Four robot leads, two of 5.5 and two of 4.5 mm, pass through a hollow reducer whose input spins at up to 2,900 rpm, and a liner must keep them off it and keep the gear grease out of their way. Measured back from the reducer's output face, the output has a 30 mm bore 10 mm deep with an O-ring at 5 mm and four M4 threads on a 41 mm circle; behind it the spinning input has a 32 mm bore; a fixed shaft seal for a 30 mm shaft sits from 70 to 77 mm, in a wall with a 31 mm hole that ends at 82 mm. The liner turns with the output by ±180° at up to 350°/s, a 50 mm cable clamp shares its screws, and 60 are needed a year.

The liner is fixed to the output, so the leads see only the slow joint and the seal runs at joint speed, under 0.1 m/s.

It is turned from thick steel tube. The seal's lip needs a hard, round surface, which rules out plastic and makes aluminium a poor choice. Turning leaves a fine spiral that wears the lip and can carry grease past it, so the outside is plunge-ground to Ra 0.2 to 0.8 µm where the seal sits, 70 to 77 mm from the output's face. The outside is 29.9 mm along its whole length, but for a taper at the free end. It fits the output's bore, squeezes the O-ring, suits the seal and clears the spinning input by 1.05 mm all round. The bore is 26 mm, leaving a wall of just under 2 mm and ample room for four leads.

From the output's face it is 82 mm long, so it passes the seal by 5 mm and ends flush with the wall. A flange of 50 x 4 mm takes four 4.5 mm holes on the 41 mm circle. Both mouths of the bore are chamfered, because the leads twist there and a sharp edge would cut them.

The free end goes in against the seal's lip. A plain 0.5 mm chamfer would only come down to 29 mm, where a 30 mm seal needs about 27.5 mm at 15 to 25°; the lip might fold or be cut, and let grease through to the leads. So the outside tapers to 27.5 mm over the last 3.5 mm (19°), which begins 1.5 mm past the seal, and the bore's chamfer at that end is only 0.4 mm, to leave a rim 0.35 mm wide.

The part in CadQuery (millimetres):

```python
"""J4 pipe."""

import cadquery as cq

SMALL_PIPE = dict(d=30, bore=26, flange=50, circle=41, t=4)
PIPE_J4 = 82
PIPE_MOUTH = 0.4
PIPE_LEAD = dict(d=27.5, long=3.5)  # the taper that opens the seal's lip
CLEAR = {3: 3.4, 4: 4.5, 5: 5.5, 6: 6.6, 8: 9, 10: 11, 12: 13.5, 20: 22}


def pipe_profile(pipe, long):
    """Outside, as (diameter, z) from the free end to the flange, which lies on z = 0."""
    return [
        (PIPE_LEAD["d"], -long),
        (pipe["d"] - 0.1, PIPE_LEAD["long"] - long),
        (pipe["d"] - 0.1, 0),
        (pipe["flange"], 0),
        (pipe["flange"], pipe["t"]),
    ]


pipe = SMALL_PIPE
long = PIPE_J4

profile = [
    (pipe["bore"], PIPE_MOUTH - long),
    (pipe["bore"] + 2 * PIPE_MOUTH, -long),
    *pipe_profile(pipe, long),
    (pipe["bore"] + 2, pipe["t"]),
    (pipe["bore"], pipe["t"] - 1),
]

part = (
    cq.Workplane("XZ")
    .polyline([(d / 2, z) for d, z in profile])
    .close()
    .revolve(360, (0, 0), (0, 1))
)

holes = (
    cq.Workplane("XY")
    .polarArray(pipe["circle"] / 2, 45, 360, 4)
    .circle(CLEAR[4] / 2)
    .extrude(pipe["t"])
)

result = part.cut(holes)
```
